The stand of a two-armed robot has a 65 mm square steel column, 3 mm in the wall, welded upright on a 12 mm steel foot plate; four equal stiffeners brace that corner, one on the middle of each column face, so 1,000 are needed a year. When the arms jerk, the column puts up to 110 N m of bending into the foot, in any direction and reversing. Measured from the corner between column and foot, the plate leaves 165 mm of room outward, and upward a cable grommet on one face begins at 249 mm; the stand lives indoors and is painted as a whole.

The rib has to lead the column's bending into the foot without making a new hard spot. I cut it from 5 mm S235 plate by laser, because it is a flat shape that must weld to mild steel on both edges.

It stands 46 mm out on the foot and 222 mm up the column, 27 mm short of the grommet. If two opposite ribs took the whole 110 N m, their feet, centred 119 mm apart, would carry about 920 N each, or 5 MPa on 38 x 5 mm. Strength is no question, so the shape follows stiffness and welding.

The sloping edge runs out to a tip only 2 mm wide, so the support fades up the thin column wall and does not stop at a step. The outer end is 10 mm high, which leaves an edge to carry the weld round. Tumbling takes off the cutting burr before the paint.

The inner corner is cut off at 45 degrees, 8 mm along each edge, because the weld round the column's foot already fills that place. With a square corner, a fillet of 3 mm leg would hold the rib about 3 mm off the column or the foot. The cut leaves 38 mm on the foot.

The model, in build123d:

```python
"""Rib, lying flat: from the corner between column and foot, X runs out along the foot and Y up the column."""

from build123d import *

GUSSET = 5
RIB_HEIGHT, RIB_WIDTH = 222, 46
RIB_CORNER = 8  # cut off, to clear the weld between column and foot
X, Y, Z = Vector(1, 0, 0), Vector(0, 1, 0), Vector(0, 0, 1)


def outline(*corners):
    """A face through corners (u, v) or (u, v, radius)."""
    with BuildSketch(mode=Mode.PRIVATE) as sketch:
        Polygon(*(c[:2] for c in corners), align=None)
        for u, v, r in (c for c in corners if len(c) == 3):
            fillet(sketch.vertices().sort_by_distance((u, v, 0))[0], r)
    return sketch.face()


def prism(face, axis, start, end):
    """A face drawn in (y, z), (x, z) or (x, y), extruded along X, Y or Z."""
    plane, way = {"X": (Plane.YZ, X), "Y": (Plane.XZ, Y), "Z": (Plane.XY, Z)}[axis]
    return Solid.extrude((plane * face).translate(way * start), way * (end - start))


def slab(face, axis, start, end, mode=Mode.ADD):
    add(prism(face, axis, start, end), mode=mode)


with BuildPart() as rib:
    slab(outline((RIB_CORNER, 0), (RIB_WIDTH, 0), (RIB_WIDTH, 10), (2, RIB_HEIGHT), (0, RIB_HEIGHT), (0, RIB_CORNER)), "Z", 0, GUSSET)

result = rib.part
```
